An exhibit robot's head needs a front shell that closes its crown and sides and frames the face; 12 are needed a year. Heights are from the table, other sizes from the head's vertical axis. A steel plate, its front face 15 mm behind the axis, offers two 4.5 mm holes 30 mm to each side at 500 mm, reached from behind. The face inside is 178 mm wide from 436 mm up and narrows below that to 140 mm at 376 mm; it reaches 103 mm forward and ends at 480 mm; its visor, from 411 to 476 mm high, has an outer radius of 90 mm about an axis 13 mm further forward. Ear rings of 96 mm are bonded on at each side, 112 mm out, 6 mm forward and 444 mm high, facing 7° downward. A separate back shell begins 46 mm behind the axis. The shell carries only itself and the ears, indoors.

Twelve a year won't pay for a mould, so the shell is printed in PA12 and painted. It is a round body about 218 mm across and 194 mm high, with a 3 mm wall.

The face opening is 168 mm wide at the cheeks. Its brow lies at 465 to 470 mm, so it hides the visor's top edge by at least 6 mm. Round the opening the wall is thickened inward until 0.6 mm from the visor, which closes the view into the head there. Below the visor the gap between cheek and face widens to about 11 mm at the jaw, and one can see in.

Each ear has a flat pad of 102 mm with a recess 96.5 mm wide and 1 mm deep, which centres the ring for bonding. Two 13 mm posts run back to the steel plate and take M4 inserts, so no screw shows in front. The rear edge stops 0.2 mm short of the back shell. Three ribs, 1.5 mm proud, decorate each cheek.

CAD program (FreeCAD, mm):

```python
"""Helmet."""

import FreeCAD as App
import Part
from FreeCAD import Vector

WALL = 3
SEAM = 0.2  # gap where covers meet
FIT = 0.25  # a side, where a printed spigot is bonded into a printed seat
LEAD_IN = 0.6
FAR = 400  # reach of a cutting body
POST_D = 13
HELMET = ((378, 96), (406, 106), (441, 109), (470, 108), (497, 103), (523, 92), (546, 76), (560, 57), (569, 30), (572, 0))
HELMET_SEAM = 46
BROW_Z, BROW_RISE, BROW_CORNER = 465, 5, 8
CHEEK = ((84, 425), (80, 398), (73, 376))  # edge of the face opening: (x, z)
CHEEK_RIB, CHEEK_RIB_Z, CHEEK_RIB_PITCH, CHEEK_RIBS = (3, 1.5, 7), 386, 8, 3  # high, proud and wide, along the edge of each cheek guard
VISOR_Y, VISOR_R, VISOR_T = -13, 88, 2  # axis, inner radius, sheet
EAR_AT, EAR_TILT = (112, -6, 444), 7
EAR_POD_D, EAR_POD_DEEP, EAR_SEAT = 102, 26, 1
EAR_RING_D = 96
HELMET_POSTS = ((-30, 500), (30, 500))
SPINE = 30
SPINE_BACK = SPINE / 2
CLEARANCE = {2: 2.4, 3: 3.4, 4: 4.5}
INSERT_L = {3: 5, 4: 6}


def rod(start, end, diameter):
    start, end = Vector(*start), Vector(*end)
    return Part.makeCylinder(diameter / 2, (end - start).Length, start, end - start)


def line(a, b):
    return Part.LineSegment(a, b).toShape()


def arc(a, b, c):
    return Part.Arc(a, b, c).toShape()


def through_y(face, ys=(-FAR, FAR)):
    """The prism along Y of an outline drawn in (x, z)."""
    return face.translated(Vector(0, ys[0], 0)).extrude(Vector(0, ys[1] - ys[0], 0))


def spline(points, first, last):
    """A cubic spline through points, spaced by chord length, with the given end derivatives."""
    steps = [(b - a).Length for a, b in zip(points, points[1:])]
    ratios, rises = [0.0], [first]
    for i in range(1, len(points) - 1):
        h, k = steps[i - 1], steps[i]
        pull = (points[i] - points[i - 1]) * (3 * k / h) + (points[i + 1] - points[i]) * (3 * h / k)
        pivot = 2 * (h + k) - k * ratios[-1]
        rises.append((pull - rises[-1] * k) * (1 / pivot))
        ratios.append(h / pivot)
    slopes = [last]
    for rise, ratio in zip(reversed(rises), reversed(ratios)):
        slopes = [rise - slopes[0] * ratio] + slopes

    poles, knots = [points[0]], [0.0]
    for i, step in enumerate(steps):
        poles += [points[i] + slopes[i] * (step / 3), points[i + 1] - slopes[i + 1] * (step / 3)]
        knots.append(knots[-1] + step)
    poles.append(points[-1])
    curve = Part.BSplineCurve()
    curve.buildFromPolesMultsKnots(poles, [4] + [2] * (len(points) - 2) + [4], knots, False, 3)
    for i in range(2, len(points)):
        curve.removeKnot(i, 1, 1e-6)
    return curve.toShape()


def turned(rows, grow=0):
    """A smooth body of revolution through (place on the axis, radius), grown outward by grow."""
    points = [Vector(radius, 0, z) for z, radius in rows]
    ends = (points[1] - points[0]).normalize(), Vector(-1, 0, 0)
    curve = spline(points, *ends)
    if grow:
        spots = [curve.getParameterByLength(curve.Length * k / 16) for k in range(17)]
        points = []
        for u in spots:
            along = curve.tangentAt(u)
            points.append(curve.valueAt(u) + Vector(along.z, 0, -along.x) * grow)
        curve = spline(points, *ends)
    first, last = points[0], points[-1]
    foot = Vector(0, 0, first.z)
    profile = Part.Face(Part.Wire([curve, line(last, foot), line(foot, first)]))
    return profile.revolve(Vector(0, 0, 0), Vector(0, 0, 1), 360)


def insert_hole(at, toward, thread):
    """The seat of a heat-set insert, with room for the screw's tip under it."""
    at, toward = Vector(*at), Vector(*toward)
    return [rod(at, at - toward * INSERT_L[thread], thread + 1), rod(at, at - toward * (INSERT_L[thread] + 3), CLEARANCE[thread])]


EAR = {
    side: App.Placement(Vector(0, 0, 0), App.Rotation(Vector(0, 0, 1), 90 - 90 * side))
    * App.Placement(Vector(EAR_AT[0], side * EAR_AT[1], EAR_AT[2]), App.Rotation(Vector(0, 1, 0), 90 + EAR_TILT))
    for side in (1, -1)
}


def front_posts(spots, inside):
    """Posts from the shell's front wall back to the steel plate, each with the seat of an insert."""
    posts = Part.makeCompound([rod((x, -FAR, z), (x, SPINE_BACK, z), POST_D) for x, z in spots])
    posts = posts.common(inside)
    return posts.cut([hole for x, z in spots for hole in insert_hole((x, SPINE_BACK, z), (0, 1, 0), 4)]).removeSplitter()


def visor_drum(radius):
    drum = rod((0, VISOR_Y, 0), (0, VISOR_Y, 2 * FAR), 2 * radius)
    drum.rotate(Vector(0, VISOR_Y, 0), Vector(0, 0, 1), 90)
    return drum


def face_opening(grow):
    (top_x, top_z), (mid_x, mid_z), (low_x, low_z) = CHEEK
    brow_top = BROW_Z + BROW_RISE + grow
    half = [Vector(0, 0, BROW_Z + grow), Vector(top_x + grow, 0, brow_top), Vector(top_x + grow, 0, top_z), Vector(mid_x + grow, 0, mid_z), Vector(low_x + grow, 0, low_z), Vector(low_x + grow, 0, 0)]
    other = [Vector(-p.x, 0, p.z) for p in half]
    edges = [
        arc(other[1], half[0], half[1]),
        line(half[1], half[2]),
        arc(half[2], half[3], half[4]),
        line(half[4], half[5]),
        line(half[5], other[5]),
        line(other[5], other[4]),
        arc(other[4], other[3], other[2]),
        line(other[2], other[1]),
    ]
    opening = through_y(Part.Face(Part.Wire(edges)), (-FAR, VISOR_Y))
    corners = [e for e in opening.Edges if e.CenterOfMass.z > brow_top - 0.1]
    return opening.makeFillet(BROW_CORNER + grow, corners)


def cheek_ribs():
    high, proud, wide = CHEEK_RIB
    ribs = Part.makeCompound([
        Part.makeBox(FAR, FAR, high, Vector(-FAR / 2, -FAR / 2, CHEEK_RIB_Z + k * CHEEK_RIB_PITCH - high / 2))
        for k in range(CHEEK_RIBS)
    ])
    return ribs.common(face_opening(wide)).common(turned(HELMET, proud))


def helmet_shell():
    floor = HELMET[0][0] + WALL
    rim = face_opening(WALL).cut(visor_drum(VISOR_R + VISOR_T + LEAD_IN))
    room = turned(HELMET, -WALL).common(Part.makeBox(2 * FAR, 2 * FAR, FAR, Vector(-FAR, -FAR, floor)))
    room = room.cut(rim)

    shell = turned(HELMET).fuse(cheek_ribs()).removeSplitter()
    shell = shell.fuse([rod((0, 0, -EAR_POD_DEEP), (0, 0, 0), EAR_POD_D).transformed(place.toMatrix()) for place in EAR.values()]).removeSplitter()
    shell = shell.cut(room).removeSplitter()
    shell = shell.cut([rod((0, 0, -EAR_SEAT), (0, 0, 1), EAR_RING_D + 2 * FIT).transformed(place.toMatrix()) for place in EAR.values()])
    shell = shell.cut(face_opening(0)).removeSplitter()

    # the floor clears the face, which is narrower down here
    z = HELMET[0][0] - 1
    r = CHEEK[-1][0] + WALL
    y = -VISOR_Y / 2
    slot = Part.Face(Part.Wire([
        arc(Vector(r, y, z), Vector(0, y + r, z), Vector(-r, y, z)),
        line(Vector(-r, y, z), Vector(-r, -y, z)),
        arc(Vector(-r, -y, z), Vector(0, -y - r, z), Vector(r, -y, z)),
        line(Vector(r, -y, z), Vector(r, y, z)),
    ])).extrude(Vector(0, 0, WALL + 2))
    back = Part.makeBox(2 * r - 2, HELMET_SEAM - VISOR_Y + 2, WALL + 2, Vector(1 - r, VISOR_Y - 1, z))
    return shell.cut(slot).cut(back).removeSplitter()


helmet = helmet_shell()
helmet = helmet.common(Part.makeBox(2 * FAR, FAR + HELMET_SEAM - SEAM, 2 * FAR, Vector(-FAR, -FAR, 0)))
helmet = helmet.fuse(front_posts(HELMET_POSTS, turned(HELMET, -WALL / 2))).removeSplitter()

result = helmet
Part.show(result)
```
